Inside a hollow column a vertical ball screw lifts a carriage that runs outside it, and this piece links the two. From the screw's axis: the cavity is 60 mm wide and 58 mm deep, its front wall has a 20 mm slit with a rubber lip seal glued to each edge on a foot 1 mm thick, and the carriage's mounting face is 71 mm in front, with two M8 screws 17 mm above and below the middle. The ball nut has a 36 mm body 41 mm long, and a flange with four M6 screws on a 47 mm circle. Two magnetic switches in one side wall, 41.5 mm from the axis, must sense the piece on lines 14 mm in front of the axis and 12 mm behind it. The link passes up to 2,500 N along the screw. Two a year.

The slit decides the shape: a block round the nut, and a neck out to the carriage. The neck is 16 mm wide, which leaves 2 mm to each edge of the slit, or 1 mm to the seal's foot, and 4 mm of metal beside each M8 thread. At 56 mm high it is stiff along the load: at the carriage's face, 2,500 N x 71 mm on a 16 x 56 mm section, less the two M8 threads, is 24 MPa. Corners of 8.5 mm radius join it to the block and still clear the slit.

The block is 57 x 48 mm, with 1.5 mm to the cavity at each side. It is milled from 6061-T6 in one outline, with the 36 mm seat bored right through and the M6 threads in its lower face. Aluminium doesn't disturb the switches, so two magnets, 8 x 3 mm, can sit in blind seats in its flank.

The model, in CadQuery:

```python
"""Nut block."""

import math
import cadquery as cq

X, Y, Z = cq.Vector(1, 0, 0), cq.Vector(0, 1, 0), cq.Vector(0, 0, 1)


def sin(degrees):
    return math.sin(math.radians(degrees))


def cos(degrees):
    return math.cos(math.radians(degrees))


def ring(d, angles):
    return [(d / 2 * cos(a), d / 2 * sin(a)) for a in angles]


def on_y(pattern, y):
    return [(x, y, z) for x, z in pattern]


def on_z(pattern, z):
    return [(x, y, z) for x, y in pattern]


PITCH = {3: 0.5, 4: 0.7, 5: 0.8, 6: 1, 8: 1.25, 10: 1.5, 12: 1.75, 20: 2.5}
DIAGONALS = (45, 135, 225, 315)
LEAD_IN = 0.5
FAR_Y = 304
BLOCK_H = 30
NUT_20 = dict(screw=20, body=36, flange=58, flats=44, length=41, bolt=6, holes=ring(47, DIAGONALS))  # DIN 69051 flange nut
COLUMN_D = 80
COLUMN_Y = FAR_Y - COLUMN_D
COLUMN_SLOTS = [COLUMN_Y + COLUMN_D / 2 + y for y in (-13, 13)]
SCREW_IN = 41  # from the column's face to the ball screw
SCREW_Y = COLUMN_Y + SCREW_IN
NUT_BLOCK, NECK_W, NECK_SCREWS = (57, 48, 56), 16, [(0, -17), (0, 17)]
MAGNET = (8, 3)


def lathe_body(outline):
    return cq.Workplane("XZ").polyline(outline).close().revolve(360, (0, 0), (0, 1))


def cutters(points, into, outline):
    """Turned tools at the points; the outline is (radius, depth) along the given way."""
    tool = lathe_body([(0, 0), *outline]).val()
    places = [cq.Location(cq.Plane(origin=p, normal=into)) for p in points]
    return cq.Workplane("XY").newObject([tool.moved(place) for place in places]).combine()


def drilled(points, into, d, depth):
    r = d / 2
    return cutters(points, into, [(r, 0), (r, depth), (0, depth + 0.6 * r)])


def tapped(points, into, m, depth):
    r, core = m / 2, (m - PITCH[m]) / 2
    end = depth + 2 * PITCH[m]
    return cutters(points, into, [(r, 0), (r, depth), (core, depth), (core, end), (0, end + 0.6 * core)])


def seat(point, into, d, depth):
    """A bored through seat with a lead-in."""
    r = d / 2
    return cutters([point], into, [(r + LEAD_IN, 0), (r, LEAD_IN), (r, depth + 1), (0, depth + 1)])


MAGNETS = [(NUT_BLOCK[0] / 2, y - SCREW_Y, 0) for y in COLUMN_SLOTS]

w, d, h = NUT_BLOCK
reach = SCREW_IN + BLOCK_H
neck = cq.Workplane("XY").box(NECK_W, reach, h).translate((0, -reach / 2, 0))

result = (
    cq.Workplane("XY")
    .box(w, d, h)
    .edges("|Z")
    .fillet(3)
    .union(neck)
    .edges(cq.selectors.BoxSelector((-NECK_W / 2 - 1, -d / 2 - 1, -1), (NECK_W / 2 + 1, -d / 2 + 1, 1)))
    .fillet(8.5)
    .cut(seat((0, 0, -h / 2), Z, NUT_20["body"], h))
    .cut(tapped(on_z(NUT_20["holes"], -h / 2), Z, 6, 12))
    .cut(tapped(on_y(NECK_SCREWS, -reach), Y, 8, 20))
    .cut(drilled(MAGNETS, -X, MAGNET[0] + 0.1, MAGNET[1]))
)
```
